Every pole of a C13 outlet needs a spring contact that grips the plug's blade and joins a common wire. Depth is in mm from the outlet's front; offsets are from the blade's middle.

- Blade: 2 thick, 4 wide, guided by a slot 2.5 wide.
- Pocket: 5.8 across the blade's thickness and 9 along its width, centred on the blade, open at 20 deep. Ahead of 16 only 5.5 is free along the blade's width. At 16 there is a ledge to stand on, beyond 2.75 on one side.
- A cover presses at 18.5 deep, 1 to 3 off on the other side, and lets the tail through.
- Wire: 1.8 diameter, centre 25 deep, in line with the blade's middle and running along the blade's width.
- The next pole lies 7 across and 4 along, turned half round; keep 3 between tails in air.
- Live metal at least 5 deep.
- 10 A; three contacts together hold a plug with 10 to 50 N.
- 810,000 a year.

Gripping, standing and joining in one piece saves a joint, so I fold a channel from 0.6 phosphor bronze strip in a progressive die and tin it.

The flanges run forward as two leaves, 4.6 wide, 5.5 mm² together. Their throat is 1.3, so a blade spreads each by 0.35. At an estimated 7.5 N per leaf and friction of 0.3, one contact holds 4.5 N and three hold 13.5 N. This is to be tested. The tips flare to about 3, wider than the 2.5 slot, and lie 5.7 deep.

The web's front edge stands on the ledge at 16, and shoulders at 18.5 meet the cover. The tail's flanges stop 0.3 past the blade's middle. With the next pole turned round, the tails are 3.4 apart one way and 1.5 the other, so 3.7 in all.

The fork is 1.75 wide and grips the 1.8 wire until it is soldered. Its mouth opens to 2.7.

The model, in FreeCAD:

```python
"""Contact."""

import FreeCAD as App
import Part
from FreeCAD import Vector
from math import cos, radians, sin

SINK = 0.2
POLE_PITCH = 14
BOSS_H = 18
FLOOR_T = 1.8                                 # the outlet's floor, behind the plug's shroud
OUTLET_BACK = SINK + BOSS_H + FLOOR_T
PAD_H = 1.5
STRIP_T, STRIP_R, LEAF_R, CUT_R = 0.6, 1.2, 1.8, 0.6      # the leaves' bends lie along the grain
WEB_W, LEAF_W, LEAF_RELIEF = 1.9, 4.6, 0.2
WEB_OFF = LEAF_W / 2 + LEAF_RELIEF + STRIP_R + STRIP_T    # from the blade's middle to the web's back
SEAT_AT, SHOULDER_AT = 16, OUTLET_BACK - PAD_H
KNEE_AT, LEAF_RAKE, THROAT, FLARE, FLARE_L = SEAT_AT - CUT_R, 12, 1.3, 30, 1.1
LEAF_L = ((WEB_W - THROAT) / 2 + STRIP_R - (2 * LEAF_R + STRIP_T) * (1 - cos(radians(LEAF_RAKE)))) / sin(radians(LEAF_RAKE))
TAIL_EDGE, TAIL_TO = 0.3, 27.5                # the tail's flanges stop short of the next pole's
BUS_D = 1.8
BUS_AT = 25
FORK_W, FORK_MOUTH = BUS_D - 0.05, (2.7, 0.8)


def leaf_side(offset):
    """Corners and mid-bend points of one side of a leaf's strip, from the seat to the tip, offset outward from its middle."""
    flange = WEB_W / 2 + STRIP_R + STRIP_T / 2
    radius = LEAF_R + STRIP_T / 2
    rake, flare = radians(-LEAF_RAKE), radians(FLARE)
    along_rake, across_rake = Vector(0, sin(rake), -cos(rake)), Vector(0, cos(rake), sin(rake))
    along_flare, across_flare = Vector(0, sin(flare), -cos(flare)), Vector(0, cos(flare), sin(flare))
    mid_knee = Vector(0, cos(rake / 2), sin(rake / 2))
    mid_throat = Vector(0, cos((rake + flare) / 2), sin((rake + flare) / 2))
    knee = Vector(0, flange - radius, KNEE_AT)                              # centres of the two bends
    throat = knee + across_rake * (2 * radius) + along_rake * LEAF_L
    bend_end = throat - across_flare * (radius - offset)
    return [
        Vector(0, flange + offset, SEAT_AT),
        Vector(0, flange + offset, KNEE_AT),
        knee + mid_knee * (radius + offset),
        knee + across_rake * (radius + offset),
        throat - across_rake * (radius - offset),
        throat - mid_throat * (radius - offset),
        bend_end,
        bend_end + along_flare * FLARE_L,
    ]


def rounded_box(x, width, radius):
    """Box from x forward, over the channel's height, with its two upright back edges rounded."""
    box = Part.makeBox(half + WEB_OFF, width, TAIL_TO - KNEE_AT, Vector(x, -width / 2, KNEE_AT))
    edges = [e for e in box.Edges if e.CenterOfMass.x < x + 0.01 and abs(e.CenterOfMass.y) > 0.01]
    return box.makeFillet(radius, edges)


half, mouth = LEAF_W / 2, TAIL_TO - FORK_MOUTH[1]

outer, inner = leaf_side(STRIP_T / 2), leaf_side(-STRIP_T / 2)
edges = []
for p, end in ((outer, inner[7]), (inner[::-1], outer[0])):     # down the outside, back up the inside
    edges += [
        Part.makeLine(p[0], p[1]),
        Part.Arc(p[1], p[2], p[3]).toShape(),
        Part.makeLine(p[3], p[4]),
        Part.Arc(p[4], p[5], p[6]).toShape(),
        Part.makeLine(p[6], p[7]),
        Part.makeLine(p[7], end),
    ]
leaf = Part.Face(Part.Wire(edges))
leaf = leaf.translated(Vector(-half, 0, 0)).extrude(Vector(LEAF_W, 0, 0))

# the contact's channel
channel = rounded_box(-WEB_OFF, WEB_W + 2 * (STRIP_R + STRIP_T), STRIP_R + STRIP_T)
hollow = rounded_box(-WEB_OFF + STRIP_T, WEB_W + 2 * STRIP_R, STRIP_R)
channel = channel.cut(hollow)

# seat, shoulder and tail, seen from the side
corners = [(-half, 0), (half, 0), (half, SHOULDER_AT), (TAIL_EDGE, SHOULDER_AT), (TAIL_EDGE, TAIL_TO),
           (-2 * WEB_OFF, TAIL_TO), (-2 * WEB_OFF, SEAT_AT), (-half, SEAT_AT), (-half, 0)]
side = Part.Face(Part.makePolygon([Vector(x, -POLE_PITCH, z) for x, z in corners]))
side = side.extrude(Vector(0, 2 * POLE_PITCH, 0))
side = side.makeFillet(CUT_R, [
    e for e in side.Edges
    if abs(e.CenterOfMass.y) < 0.01 and -half - 0.01 < e.CenterOfMass.x < TAIL_EDGE + 0.01
])
shoulder = Vector(half, 0, SHOULDER_AT)
side = side.makeFillet(CUT_R / 2, [e for e in side.Edges if e.CenterOfMass.distanceToPoint(shoulder) < 0.01])

fork_bottom = BUS_AT - BUS_D / 2
fork_left = Vector(0, -FORK_W / 2, fork_bottom + FORK_W / 2)
fork_right = Vector(0, FORK_W / 2, fork_bottom + FORK_W / 2)
fork = Part.Face(Part.Wire([
    Part.Arc(fork_left, Vector(0, 0, fork_bottom), fork_right).toShape(),
    *Part.makePolygon([
        fork_right,
        Vector(0, FORK_W / 2, mouth),
        Vector(0, FORK_MOUTH[0] / 2, TAIL_TO),
        Vector(0, -FORK_MOUTH[0] / 2, TAIL_TO),
        Vector(0, -FORK_W / 2, mouth),
        fork_left,
    ]).Edges,
])).extrude(Vector(-WEB_OFF, 0, 0))

contact = channel.fuse([leaf, leaf.mirror(Vector(0, 0, 0), Vector(0, 1, 0))]).removeSplitter()
contact = contact.common(side).cut(fork).removeSplitter()

result = contact
Part.show(result)
```
